A kiosk's front window is held from behind by six equal clamps, 900 a year. This is one of them.

The pane is 6 mm glass of 17 kg in a rubber gasket. Beside it, welded to the front skin, stands a steel bar 10 mm square and 540 long. It has three M4 threads on its centreline: one in the middle and one 210 mm to either side. Measured from the bar's near face, the glass begins at 3 mm and the part that customers see through at 21 mm. The clamp must stay out of sight.

Screwed down on the bar, it presses gasket and glass toward the skin until the rubber is squeezed by 0.4 mm on each side of the glass. A jolt of 1 g in transport adds about 30 N per clamp. Condensation is possible. The glass must be replaceable.

The bar acts as a stop: once the clamp lies flat on it, the squeeze is right, whatever the fitter's torque. So a flat strip is enough, with no folds, provided that its screws hold it flat all along.

It is 25 wide and as long as the bar. It overlaps the bar's outer edge by 1 and reaches 14 past the near face. That puts 11 mm of it over the glass and leaves it 7 short of the visible area. Nine holes of 4.5 take its M4 screws, three of them over the threads that the bar has, and the corners are rounded by 2 for the fitter's hands.

In 3 mm DC01 the jolt is negligible: 30 N spread over the strip gives less than 1 MPa at a hole. It is the rubber that sets the number of screws. To squeeze the gasket's lips from 2.4 to 2 mm takes about 4 N per mm of strip even in soft rubber of 50 Shore A. Between three screws 210 apart that would bow the strip by about 3 mm, and the whole squeeze is only 0.8, so most of it would be lost there. So the strip has six more screws, 70, 140 and 260 mm to either side of the middle one, and bows by only about 0.02 mm. Of the bar's designer I ask six more M4 threads at these places, right through the bar and on its centreline. The rubber's hardness I would still check on the first window. Laser cutting needs no tool, and zinc plating handles the condensation.

The part in CadQuery (millimetres):

```python
"""Clamp strip. Screwed to a glazing bar; it reaches over the glass toward +y.

It lies on the bar at z = 0. The bar's centreline is y = 0, so its near face is at y = 5.
"""

import cadquery as cq

GLASS_T = 6
CLEAR = {2.5: 2.9, 3: 3.4, 4: 4.5, 5: 5.5, 6: 6.6, 8: 9, 10: 11}

GASKET_T = 2
BAR_W, BAR_L, STRIP_W, STRIP_T = GLASS_T + 2 * GASKET_T, 540, 25, 3
BAR_HOLES = [(x, 0) for x in (-260, -210, -140, -70, 0, 70, 140, 210, 260)]  # so close that the gasket can't bow the strip between them

strip = (
    cq.Workplane("XY", origin=(0, (STRIP_W - BAR_W) / 2 - 1, 0))
    .box(BAR_L, STRIP_W, STRIP_T, centered=(True, True, False))
    .edges("|Z")
    .fillet(2)
    .faces(">Z")
    .workplane(origin=(0, 0, 0))
    .pushPoints(BAR_HOLES)
    .hole(CLEAR[4])
)

result = strip
```
